- Turns a service chock through 90° from the end of a lift's well, so that nobody reaches under the raised lift.
- Datum: the face of the stop that the chock leans on. The axis lies 13 mm from the well wall.
- Bearings: the stop itself, from −25 to 0 mm, and a 15 mm latch plate centred at 1,480 mm. Their holes are made to suit.
- The chock, a 1.9 kg plate, sits on the shaft from 0.5 to 405.5 mm.
- A 12 mm thick hand lever centred at 1,495.5 mm must turn with the shaft.
- As it turns, the chock's lower edge passes 2.4 mm above the track of the lift's roller, before any sag.
- End play: 5 mm at most.
- The chock's thrust goes straight into the stop; the shaft carries only weight and hand torque.
- 40 a year, in a dusty workshop.

Since the thrust bypasses it, this is a long, lightly loaded bar. Stiffness matters more than strength: at 16 mm diameter it sags about 1.4 mm under its own weight between the bearings. With the chock welded on, which adds weight but stiffens its length of the bar, the chock's outer end sinks about 1.3 mm, and 0.25 mm more in bearing holes of 16.5 mm. That leaves just under 1 mm over the track if the bar is straight. Bright bar may bow by 1 mm in a metre, which can lower that end by over 1 mm more, and welding pulls it too. So the bar is straightened after the chock is welded on, to within 0.5 mm over its whole length. Sideways, the bar clears the wall by 5 mm.

It is sawn from bright S355 bar to 1,532.5 mm. Bright bar is round and smooth enough to turn in plain drilled holes, and S355 welds readily to the chock. One end is flush with the back of the stop, and the other stands 6 mm proud of the lever.

Two 4 mm cross holes take spring pins. The one at 1,495.5 mm drives the lever. The one at 1,469.5 mm puts a pin 1 mm inside the latch plate. Lever and pin then trap the plate between them with 3 mm to spare, and no shoulder or groove has to be turned on a bar this long.

The model, in CadQuery:

```python
"""Chock shaft. z = 0 is the stop's face"""

import cadquery as cq

WEB = 12
STOUT = 15
HEAVY = 25
TRACK_X, TRACK_L = 445, 590
CHOCK_X = TRACK_X - TRACK_L / 2
CHOCK_D = 16
CHOCK_PIN = (4, 22)
LATCH_X = 1630
LATCH_GAP = 2
CHOCK_LEVER_X = LATCH_X + STOUT / 2 + LATCH_GAP + WEB / 2
CHOCK_PIN_XS = (LATCH_X - STOUT / 2 - 1 - CHOCK_PIN[0] / 2, CHOCK_LEVER_X)


shaft = (
    cq.Workplane("XY")
    .workplane(offset=-HEAVY)
    .circle(CHOCK_D / 2)
    .extrude(HEAVY + CHOCK_LEVER_X + WEB - CHOCK_X)
)

pin_holes = (
    cq.Workplane("YZ")
    .pushPoints([(0, x - CHOCK_X) for x in CHOCK_PIN_XS])
    .circle(CHOCK_PIN[0] / 2)
    .extrude(CHOCK_D, both=True)
)

result = shaft.cut(pin_holes)
```
